A tiny solar motor has to drive the first wheel of a reducer. Distances are from the motor's front face, along its shaft.

1. The shaft is smooth, 0.8 mm across, and ends at 4.0 mm. The part must stay on it without glue.
2. The wheel has 40 teeth of module 0.3, 20 degree pressure angle and a profile shift of -0.4, and is 12.48 mm across its tips. Its shaft is 7.5 mm away, and it must turn four times slower than the motor.
3. The wheel's teeth lie from 1.5 to 2.6 mm and float 0.2 mm each way. The wheel slides into mesh from the far end.
4. A fixed wall ends at 1.0 mm, and another begins at 5.4 mm.
5. It runs at 7,600 rpm with 0.04 mN m, and sees 0.36 mN m if a child forces a leg while the motor is held.
6. 200,000 a year, dry running.

Four to one against 40 teeth means 10 teeth. So few would be undercut in the standard position, so they get a profile shift of +0.4, which also keeps the 7.5 mm centres. I mould the pinion in acetal, which runs dry.

The teeth are 1.9 mm long, from 1.3 to 3.2 mm off the motor, and cover the wheel at both ends of its float. Their far end is chamfered for the wheel to slide in.

The bore is 0.75 mm, held to 0.03 either way, so it is always 0.02 to 0.08 mm tight on the shaft. It is blind and 2.7 mm deep: the shaft stops on its floor, which sets the position when the pinion is pressed on. The closed 2.0 mm nose is gated in its middle, so the plastic flows evenly round the bore and leaves no weld line in the stretched ring.

The part in build123d (millimetres):

```python
"""Motor pinion. Its plain nose backs the teeth's ring, and is gated on its middle, so that the ring has no weld line.

Z = 0 is the pinion's open end, 1.3 mm from the motor's front face, and Z points away from the motor."""

from functools import cache
from math import acos, cos, degrees, pi, radians, sin, tan
from build123d import *

LEAD_IN = 0.3
MOTOR_SHAFT_D = 0.8
MOTOR_SHAFT_OUT = 4.0
PRESSURE_ANGLE = 20
BACKLASH = 0.15  # of a pair, in modules
MOTOR_PINION = (0.3, 10, 0.4, 0.9, 1.45)
MOTOR_PINION_L = 1.9
PINION_TIGHT = 0.05
PINION_OUT, PINION_NOSE_D, PINION_END = 1.3, 2.0, 0.6  # from the motor's face; the shaft stops on the pinion's closed end
BORE_MOUTH, TOOTH_CHAMFER = 0.2, 0.25
INSIDE_R = 0.4


def polar(r, angle, about=(0, 0)):
    return about[0] + r * cos(radians(angle)), about[1] + r * sin(radians(angle))


def root_r(gear):
    module, teeth, shift, _, dedendum = gear
    return module * (teeth / 2 + shift - dedendum)


def tip_r(gear):
    module, teeth, shift, addendum, _ = gear
    return module * (teeth / 2 + shift + addendum)


UP = (Align.CENTER, Align.CENTER, Align.MIN)


@cache
def teeth_sketch(gear):
    """Involute teeth, the first on +X."""
    module, teeth, shift, *_ = gear
    alpha = radians(PRESSURE_ANGLE)
    base, root, tip = module * teeth / 2 * cos(alpha), root_r(gear), tip_r(gear)
    half = (pi / 2 + 2 * shift * tan(alpha) - BACKLASH / 2) / teeth + tan(alpha) - alpha
    blend = root + module / 4  # where the rounded root ends
    start = max(base, blend)
    radii = [start + (tip - start) * (k / 4) ** 1.5 for k in range(5)]
    flank = [(r, degrees(half - tan(acos(base / r)) + acos(base / r))) for r in radii]
    foot, top, step = flank[0][1], flank[-1][1], 360 / teeth
    with BuildLine() as tooth:
        for side in (-1, 1):
            Spline([polar(r, side * angle) for r, angle in flank])
            if blend < base:
                Line(polar(blend, side * foot), polar(base, side * foot))
        CenterArc((0, 0), tip, -top, 2 * top)
        ThreePointArc(polar(blend, foot), polar(root, step / 2), polar(blend, step - foot))
    return Face(Wire([edge.rotate(Axis.Z, k * step) for k in range(teeth) for edge in tooth.edges()]))


def chamfered_teeth(gear, length):
    """Teeth whose far end has a lead-in for a mate that slides into mesh."""
    with BuildPart() as teeth:
        extrude(teeth_sketch(gear), amount=length, dir=(0, 0, 1))
        Cone(tip_r(gear) - TOOTH_CHAMFER + length, tip_r(gear) - TOOTH_CHAMFER, length, align=UP, mode=Mode.INTERSECT)
    return teeth.part


bore_r, bore_l = (MOTOR_SHAFT_D - PINION_TIGHT) / 2, MOTOR_SHAFT_OUT - PINION_OUT
with BuildPart() as pinion:
    Cylinder(PINION_NOSE_D / 2, bore_l + PINION_END, align=UP)
    fillet(pinion.edges().sort_by(Axis.Z)[-1], INSIDE_R)
    add(chamfered_teeth(MOTOR_PINION, MOTOR_PINION_L))
    Cylinder(bore_r, bore_l, align=UP, mode=Mode.SUBTRACT)
    Cone(bore_r + BORE_MOUTH, bore_r, LEAD_IN, align=UP, mode=Mode.SUBTRACT)

result = pinion.part
```
